Two swing clamps hold a vacuum chamber's door shut until the vacuum does. Each turns in a lug on the chamber's flange. Design the lug; 20 a year.

Measure from the clamp's axis, and rearward from the door's outer face.
- The flange's rim, 960 mm across, is 25 mm inboard of the axis and reaches from 30 to 60 mm back. It is 304L.
- The clamp arm stands on the lug 44 mm back, on a foot 28 mm square with one corner rounded off. Its journal, 23.94 mm thick with a fillet at the root, ends 80 mm back. An M12 stud goes on from there for a 25 mm disc spring and two nuts.
- The arm swings 90°, and the lug must stop it at both ends.

When the chamber is vented too far, the clamp pulls forward with 1.25 kN, 70 mm inboard of the axis.

The lug needs a true bore and a stop square to it, so I mill it from a block of 304 and cut ledge and bore in one set-up. It is then welded to the flange.

The bore is 24 mm, which gives the journal 0.06 mm of play over some 34 mm of length. A 1 mm deep recess of 26 mm clears the fillet. Behind the bore, a 7 mm wall with a 13 mm hole lets the stud through and carries the disc spring.

A ledge 12 mm high stands on the inboard side, 0.15 mm from the arm's flank. The arm's rounded corner passes it, and the flats on either side meet it, so one ledge stops both ends of the swing.

The lug overlaps the rim by 28 mm. The pull acts 45 mm inboard of that joint: 1250 x 45 = 56 N m on a section 48 x 28 mm, or 9 MPa if it is welded through.

The part in CadQuery (millimetres):

```python
"""Clamp lug."""

import cadquery as cq

DOOR_D = 960
CLAMP_R = 505
CLAMP_W = 28
CLAMP_LUG_ZS = (-32, -44, -88)
CLAMP_JOURNAL = (24, -80)

# about the clamp's axis; x points away from the chamber, z = 0 lies on the door's face
foot, (ledge, front, back), (d, end) = DOOR_D / 2 - CLAMP_R, CLAMP_LUG_ZS, CLAMP_JOURNAL

body = (
    cq.Workplane("XY", origin=(foot, 0, back))
    .box(20 - foot, 48, front - back, centered=(False, True, False))
    .edges("|Z and >X")
    .fillet(10)
)

# stops the arm both ways
stop = cq.Workplane("XY", origin=(foot, 0, front)).box(
    -CLAMP_W / 2 - 0.15 - foot, 48, ledge - front, centered=(False, True, False)
)

journal = cq.Workplane("XY", origin=(0, 0, front))

result = (
    body.union(stop)
    .copyWorkplane(journal)
    .cboreHole(13, d, front - end + 1)
    .copyWorkplane(journal)
    .circle(d / 2 + 1)
    .cutBlind(-1)  # clears the fillet at the journal's root
)
```
